- Holds the back-length slide of a support vest at its setting: it locks a carriage to an upright rail.
- The rail's face is the datum. It has rows of two conical seats, 16 mm apart and 8 mm from row to row. Each is 6 mm wide at the face, with 45 degree flanks.
- The part lies in a pocket of the carriage, 30.4 mm across, from 17 mm below to 14 mm above the row in use, with 3.1 mm corners.
- A handle's cam presses on its back. Shut, the cam stands 4.75 mm from the rail; open, it lets the part rise 2.6 mm.
- A rubber pad, glued under the part, takes up play and needs at least 2 mm of that height when squeezed.
- 370 N acts along the rail.
- Sweat and dust get in.
- 300 a year.

Friction alone would need a very hard clamp for 370 N, so the shoe locks by shape. I mill plate and cones in one piece from stainless 303, which stands sweat and sliding under the cam.

The plate is 2.5 mm thick and leaves 2.25 for the squeezed pad. At 30 × 30.6 mm it fills the carriage's pocket with 0.2 mm of play each side, and its edge passes the load to the carriage.

Two 5.9 mm pegs reach through the pad and end in 45 degree cones, 1.4 mm long. Each carries 185 N, only 7 MPa in shear. The flanks turn up to 370 N into outward push, which the cam has to hold.

With the handle open the shoe is free to rise 2.6 mm, but the pad lifts it only 0.75 mm, so the cones still stand 0.65 mm deep in their seats. As the carriage is slid, the 45 degree flanks push them out; the room above lets them clear the rail by up to 1.2 mm.

The model, in CadQuery:

```python
"""Brake shoe."""

import cadquery as cq

BRAKE_PAD = 3
BRAKE_SQUEEZE = 0.75
BRAKE_SHOE = 2.5
INDEX_X = 8
INDEX_PIN = 6
INDEX_DEPTH = 1.4
BOTH = (-1, 1)


def make_brake_shoe():
    """Its cones pass through the pad into the rail's seats and carry the load; with the handle open they ride out of them as the carriage is slid.
    Z is 0 at the plate's underside, 2.25 off the rail's face, and points away from the rail; Y is 0 at the row in use and points up."""
    reach = BRAKE_PAD - BRAKE_SQUEEZE
    shoe = (
        cq.Workplane("XY")
        .moveTo(0, (13.8 - 16.8) / 2)
        .rect(30, 13.8 + 16.8)
        .extrude(BRAKE_SHOE)
        .edges("|Z")
        .fillet(3.2)
    )
    pins = (
        cq.Workplane("XY")
        .pushPoints([(side * INDEX_X, 0) for side in BOTH])
        .circle(INDEX_PIN / 2 - 0.05)
        .extrude(-(reach + INDEX_DEPTH))
        .faces("<Z")
        .edges()
        .chamfer(INDEX_DEPTH)
    )
    return shoe.union(pins)


result = make_brake_shoe()
```
